We need the block that carries the die of a crimping press, one off. Datum: the die's centre, on the base plate; x right, y back.

The die's anvil is 11.96 mm wide (x) and 36 mm long (y). Its underside lies 27 mm above the base, with M5 threads in it at y ±10. The punch presses down with up to 1,400 N at y -8. It has only 0.05 mm a side in the die, and the press is already dowelled, so the die must be brought under the punch at assembly.

A tape jaw's seat stands alongside, covering x 28 to 48 and y -34 to 3, its underside at 29 mm. Its two M5 screws come down at x 38, y -15 and -4, and reach 9 mm below it. The base offers M6 threads at x 19, y -15 and -2. Neighbours stand at y -29 and y 20.

The die has to be held firmly, yet move sideways until the punch has centred it. So the block has no dowels: its two M6 holes are 6.8 mm wide and give 0.4 mm of float each way. The punch is run into the die, and then the screws are tightened.

It is milled from C45, 29 mm high, in an L: a 22 mm strip under the anvil and a wing out to x 48 for the jaw's seat. A slot 12 mm wide and 2 mm deep takes the anvil with 0.04 mm of play and puts it at 27 mm. Both flanks are cut from one zero.

The anvil's screws come from below, in 10 mm deep counterbores, and the M6 heads lie 3 mm below the top. The punch presses 8 mm off the anvil's centre, so the pressure under it peaks at about 2 x 1,400 / (3 x 12 x 10) = 8 MPa, which is little for C45.

The part in CadQuery (millimetres):

```python
"""Nest block."""

import cadquery as cq

CLEAR = {3: 3.4, 4: 4.5, 5: 5.5, 6: 6.6, 8: 9}  # ISO 273 clearance holes
HEAD = {3: 5.5, 4: 7, 5: 8.5, 6: 10, 8: 13}  # ISO 4762 heads

COLUMN_AT = (251, 168)
COLUMN_PLATE = 130
BRACKET_X = COLUMN_AT[0] + COLUMN_PLATE / 2
PRESS_BELOW = 49  # rod axis to mounting face
PRESS_X = BRACKET_X + PRESS_BELOW
ANVIL_Y, ANVIL_W, ANVIL_L, ANVIL_SUNK = 176, 12, 36, 2
ANVIL_SCREWS = [(0, -10), (0, 10)]
NEST_AT, NEST_H = (PRESS_X, ANVIL_Y), 29
NEST_OUTLINE = [(-11, -27), (48, -27), (48, 6), (11, 6), (11, 18), (-11, 18)]
NEST_CORNER, NEST_R = (11, 6), 7
NEST_SCREWS, NEST_FLOAT = [(19, -15), (19, -2)], 0.4  # the punch, run down into the die, centres the nest; then it is screwed tight
SEAT_AT = (413, 142)
SEAT_SCREWS = [(-10, 19), (-10, 30)]

SEAT_ON_NEST = (SEAT_AT[0] - NEST_AT[0], SEAT_AT[1] - NEST_AT[1])

nest = (
    cq.Workplane("XY")
    .polyline(NEST_OUTLINE)
    .close()
    .extrude(NEST_H)
    .edges(cq.selectors.NearestToPointSelector((*NEST_CORNER, NEST_H / 2)))
    .fillet(NEST_R)
)
nest = (
    nest.faces(">Z")
    .workplane(origin=(0, 0, NEST_H))
    .rect(ANVIL_W, 2 * ANVIL_L)
    .cutBlind(-ANVIL_SUNK)  # centres the anvil
    .pushPoints(NEST_SCREWS)
    .cboreHole(6 + 2 * NEST_FLOAT, HEAD[6] + 2 * NEST_FLOAT, 9)
    .center(*SEAT_ON_NEST)
    .pushPoints(SEAT_SCREWS)
    .hole(5, 13)
)
nest = (
    nest.faces("<Z")
    .workplane(origin=(0, 0, 0))
    .pushPoints(ANVIL_SCREWS)
    .cboreHole(CLEAR[5], HEAD[5] + 1, 10)
)

result = nest
```
